This is the base that carries a washing drone's spray unit between two cross rails. The datum is midway between the rails, on their axes; x runs along them and y across. The rails are 16 mm round, at y ±67. Clamps on them have outer faces at x ±45.5, each with two M3 threads 8.5 mm above the rail's axis and 8.5 mm to either side. The spray unit stands on a plane at z 18. Its water block has M4 threads at x 26.5, y -26 and -8, and an inlet fitting with a 24 mm hexagon enters it from below at y 15. Two servo posts have M4 threads at x -36.6, y -16.4 and 33.1. An M6 eye at x -8, y 20 carries 90 N of hose. The jet pushes back with 50 N, 58 mm above that plane. Constant wet; 300 a year.

The spray unit needs a flat top and the clamps need upright faces, so a U with its flanges down joins them in one piece. I laser-cut 2 mm 5052 and bend it twice; it stands wet use and needs no welding. All holes are cut in the flat, which keeps block and servo posts in place to each other; only the inlet's is opened to its size after bending.

It is 95 mm wide, so the flanges lie on the clamps' outer faces. They are 31 mm deep, which leaves about 5 mm of metal under the 16.4 mm holes for the rails. They also stiffen the thin top against the hose's pull and the jet's 50 N x 58 mm = 2.9 N m.

The length of 196 mm reaches 31 mm past each rail's axis. A 29 mm hole keeps the sheet clear of the inlet's hexagon, 27.7 mm over its corners, so that it tightens against the block and not the channel. Its edge comes within 2.5 mm of the bend, where bending would pull it out of shape under the block. So it is cut at 24 mm in the flat, 5 mm clear of the bend, and milled out to 29 mm afterwards. The flanges' lower corners are cut off by 12 mm.

CAD program (build123d, mm):

```python
"""Spray channel. Lies on its back here: z runs down from its top face, and x runs against the brief's x."""

import math
from build123d import *

CLEAR = {3: 3.4, 4: 4.5, 5: 5.5, 6: 6.6}
LEG_Y = 67
RAIL_D = 16
CHANNEL_W, CHANNEL_L, CHANNEL_H, CHANNEL_T, CHANNEL_R, RAIL_DROP, CHANNEL_CHAMFER = 95, 196, 31, 2, 2, 18, 12
COLLAR_SCREWS = [(-8.5, 8.5), (8.5, 8.5)]
TILT_Y = -19
TILT_H = 58
MANIFOLD = (10.5, 42.5)
MANIFOLD_X = sum(MANIFOLD) / 2
MANIFOLD_SCREWS, VALVE_Y = (-7, 11), 34
INLET_HOLE = 29
MODULE = 0.8
PINION_TEETH = 17
WHEEL_TEETH = 85
PINION_WAY = 115
PINION_AT = tuple(-MODULE * (PINION_TEETH + WHEEL_TEETH) / 2 * f(math.radians(PINION_WAY)) for f in (math.cos, math.sin))
SERVO = (40.4, 20, 28)
SERVO_AXIS = 10.1
SERVO_HOLES = (49.5, 10)
SERVO_X = -31.6
SERVO_MID, SERVO_H = SERVO[0] / 2 - SERVO_AXIS, round(TILT_H + PINION_AT[1], 1)
SERVO_POST = (10, 8, SERVO_H + SERVO[1] / 2)
SERVO_POSTS = [(SERVO_X - SERVO_POST[0] / 2, TILT_Y + PINION_AT[0] + SERVO_MID + way * SERVO_HOLES[0] / 2) for way in (-1, 1)]
EYE_AT = (-8, 20)
BOTTOM = (Align.CENTER, Align.CENTER, Align.MIN)


def facing(point, way):
    """A place whose z points that way."""
    return Plane(origin=point, z_dir=way).location


def span(x0, x1, y0, y1, mode=Mode.ADD):
    """A rectangle between its sides."""
    with Locations(((x0 + x1) / 2, (y0 + y1) / 2)):
        Rectangle(abs(x1 - x0), abs(y1 - y0), mode=mode)


def bore(point, way, d, depth):
    """A flat-bottomed hole from a point along a way."""
    with Locations(facing(point, way)):
        Cylinder(d / 2, depth, align=BOTTOM, mode=Mode.SUBTRACT)


def channel_section(width, height, t, r):
    """A U of sheet with its web on y = 0 and its flanges toward +y."""
    with BuildSketch() as section:
        RectangleRounded(width, 4 * height, r + t, align=(Align.CENTER, Align.MIN))
        with Locations((0, t)):
            RectangleRounded(width - 2 * t, 4 * height - 2 * t, r, align=(Align.CENTER, Align.MIN), mode=Mode.SUBTRACT)
        span(-width, width, 0, height, mode=Mode.INTERSECT)
    return section.sketch


CHANNEL_HOLES = [*((MANIFOLD_X, TILT_Y + y, CLEAR[4]) for y in MANIFOLD_SCREWS), *((x, y, CLEAR[4]) for x, y in SERVO_POSTS), (*EYE_AT, CLEAR[6]), (MANIFOLD_X, TILT_Y + VALVE_Y, INLET_HOLE)]
FLANGE_HOLES = [(end * LEG_Y + y, RAIL_DROP - z, d) for end in (-1, 1) for y, z, d in ((0, 0, RAIL_D + 0.4), *((y, z, CLEAR[3]) for y, z in COLLAR_SCREWS))]

with BuildPart() as channel:
    extrude(Plane.XZ * channel_section(CHANNEL_W, CHANNEL_H, CHANNEL_T, CHANNEL_R), CHANNEL_L / 2, both=True)
    chamfer(channel.edges().filter_by(Axis.X).group_by(Axis.Z)[-1], CHANNEL_CHAMFER)
    for x, y, d in CHANNEL_HOLES:
        bore((-x, y, 0), (0, 0, 1), d, CHANNEL_T)
    for y, z, d in FLANGE_HOLES:
        bore((-CHANNEL_W, y, z), (1, 0, 0), d, 2 * CHANNEL_W)

result = channel.part
```
